Two equal motors, side by side, drive the two coaxial shafts of a robot's wrist. Each needs a pinion, and one part number should serve both.

Distances from the motors' flange face:

- Motor shaft: Ø22 to 58 mm, with a collar up to 18 mm; key 6 × 6, 32 mm long; M8 thread in the end, for a screw and a Ø28 washer.
- Driven gears: both 44 teeth, module 2, 20°, spur, at 68 mm centres and Ø92 over the tips. One lies from 20 to 34 mm, the other from 45 to 59 mm. Each pinion passes beside the gear it does not drive.
- Backlash 0.12 mm a pair; the gears are thinned by half of it.
- 14 N m peak, reversing, up to 3,850 rpm, in grease.
- 1,200 a year.

The driven gears lie at opposite ends of the shaft, so I put the teeth at one end of the pinion and fit it either way round. It is 41 mm long and fills the shaft from collar to washer in both positions.

At 68 mm centres and module 2 the pinion has 24 teeth. Their face is 18 mm, which covers the 14 mm gear in either position.

The other gear's tips come within 68 − 46 = 22 mm of the motor's axis. The hub is therefore slim, Ø36, and clears them by 4 mm. Over the keyway it still has 4.2 mm of metal.

Peak tooth force is 14 / 0.024 = 583 N. That is light, but it reverses in every cycle, so the teeth are case-hardened 16MnCr5. The blank is turned, hobbed and broached, and the bore is ground after hardening to restore its fit. The flanks stay as hobbed, which the backlash allows.

CAD program (CadQuery, mm):

```python
"""Wrist pinion. Its toothed end is at z = 0: 18 mm from the motor's flange face for the near gear or, turned round, 59 mm for the far one."""

import math
import cadquery as cq

BREAK = 0.5  # chamfer on turned pieces
SHAFT_D, KEY_W, KEY_IN_HUB = 22, 6, 2.8  # a DIN 6885 parallel key on its shaft
WRIST_MODULE = 2
WRIST_PINION_TEETH = 24
BACKLASH = 0.06
PINION_L, PINION_FACE, PINION_HUB = 41, 18, 36


def half_tooth(r, pitch_r, teeth, backlash=BACKLASH):
    """Half the angle that an involute tooth of 20 degrees fills at radius r."""
    involute, pressure = lambda a: math.tan(a) - a, math.radians(20)
    return math.pi / (2 * teeth) - backlash / (2 * pitch_r) + involute(pressure) - involute(math.acos(min(pitch_r * math.cos(pressure) / r, 1)))


def spur(module, teeth, backlash):
    """The outline of a gear, with a tooth on +x."""
    pitch_r = module * teeth / 2
    root, tip = pitch_r - 1.25 * module, pitch_r + module
    foot = max(pitch_r * math.cos(math.radians(20)), root + 0.3 * module)

    def at(k, r, way, flare=0):
        angle = 2 * math.pi * k / teeth + way * (half_tooth(max(r, foot), pitch_r, teeth, backlash) + flare * module / r)
        return r * math.cos(angle), r * math.sin(angle)

    outline = cq.Workplane("XY")
    for k in range(teeth):
        rising, falling = (
            [at(k, root, way, 0.25), at(k, root + 0.3 * (foot - root), way, 0.085), at(k, foot, way), at(k, pitch_r, way), at(k, tip, way)][::-way]
            for way in (-1, 1)
        )  # root fillet and flank
        outline = outline.lineTo(*rising[0]) if k else outline.moveTo(*rising[0])
        outline = (
            outline
            .threePointArc(rising[1], rising[2])
            .threePointArc(rising[3], rising[4])
            .lineTo(*falling[0])
            .threePointArc(falling[1], falling[2])
            .threePointArc(falling[3], falling[4])
        )
    return outline.close()


tip_r = WRIST_MODULE * (WRIST_PINION_TEETH + 2) / 2
hub_r = PINION_HUB / 2
bore_r = SHAFT_D / 2

blank = (
    cq.Workplane("XZ")
    .polyline([
        (bore_r + BREAK, 0),
        (tip_r - BREAK, 0),
        (tip_r, BREAK),
        (tip_r, PINION_FACE - BREAK),
        (tip_r - BREAK, PINION_FACE),
        (hub_r, PINION_FACE),
        (hub_r, PINION_L - BREAK),
        (hub_r - BREAK, PINION_L),
        (bore_r + BREAK, PINION_L),
        (bore_r, PINION_L - BREAK),
        (bore_r, BREAK),
    ])
    .close()
    .revolve(360, (0, 0, 0), (0, 1, 0))
)

# the hub lies inside the root circle, so the teeth can run the whole length
toothed = spur(WRIST_MODULE, WRIST_PINION_TEETH, BACKLASH).extrude(PINION_L + 1)

keyway = cq.Workplane("XY", origin=(0, 0, -1)).box(
    bore_r + KEY_IN_HUB, KEY_W, PINION_L + 2, centered=(False, True, False)
)

result = blank.intersect(toothed).cut(keyway)
```
